A clamp has two pairs of 5 mm plates, the frame's sides and the links, and each pair must be held exactly 10 mm apart at a pivot where a 9.94 mm bolt turns up to 80°. One bush design serves both places, 10,000 a year. Each plate has a 14 mm seat with a 0.4 mm chamfer and passes 9.9 kN to the bolt; a handle's legs run 10.7 mm either side of the mid-plane, and between the plates there is room for 20 mm across. The joint is greased, and must keep the plates from turning or spreading.

The bush has two jobs: spacing the plates and giving the bolt a long bearing. A collar 10 long and 17 across sets the gap, with a shoulder 1.5 high for each plate to be pressed against. A spigot of 14.03 at each end is 0.03 tight in its plate, which ties the pair together without any other fastening.

The overall length of 19.8 keeps the ends 0.1 inside the plates' outer faces, clear of the handle's legs. The bore of 10 runs right through, leaving a wall of 2 under the plates, where the load enters.

It is turned from 16MnCr5 and case hardened, because the bolt turns directly in it. Spigots, shoulders and bore are then ground. The 0.3 radius at each shoulder spares the corner from cracking and sits inside the plate's chamfer. Tapered ends lead the spigots in.

CAD program (CadQuery, mm):

```python
"""Spacer bush."""

import cadquery as cq

BORE, SPACER_SEAT = 10, 14  # for the bolt, and in the plates; each pivot carries 20 kN
TIGHT = 0.03
PIVOT_L = 19.8  # overall length
COLLAR_D = 17
LEAD, BREAK, ROOT_R = 0.6, 0.3, 0.3  # lead-in of pressed ends, broken edges, roots of shoulders
GAP = 10


def led_in(d, length, lead=LEAD, depth=BREAK):
    """A cylinder with a lead-in at each end."""
    r, h = d / 2, length / 2
    return (
        cq.Workplane("XZ")
        .polyline([(0, -h), (r - depth, -h), (r, lead - h), (r, h - lead), (r - depth, h), (0, h)])
        .close()
        .revolve(360, (0, 0), (0, 1))
    )


# its ends are pressed into the plates
bush = led_in(SPACER_SEAT + TIGHT, PIVOT_L).union(
    cq.Workplane("XY").cylinder(GAP, COLLAR_D / 2)
)
bush = (
    bush.edges("%CIRCLE")
    .filter(lambda e: abs(abs(e.Center().z) - GAP / 2) < 0.01 and e.radius() < COLLAR_D / 2 - 0.1)
    .fillet(ROOT_R)
)
bush = bush.faces(">Z").workplane(origin=(0, 0, 0)).hole(BORE)

result = bush
```
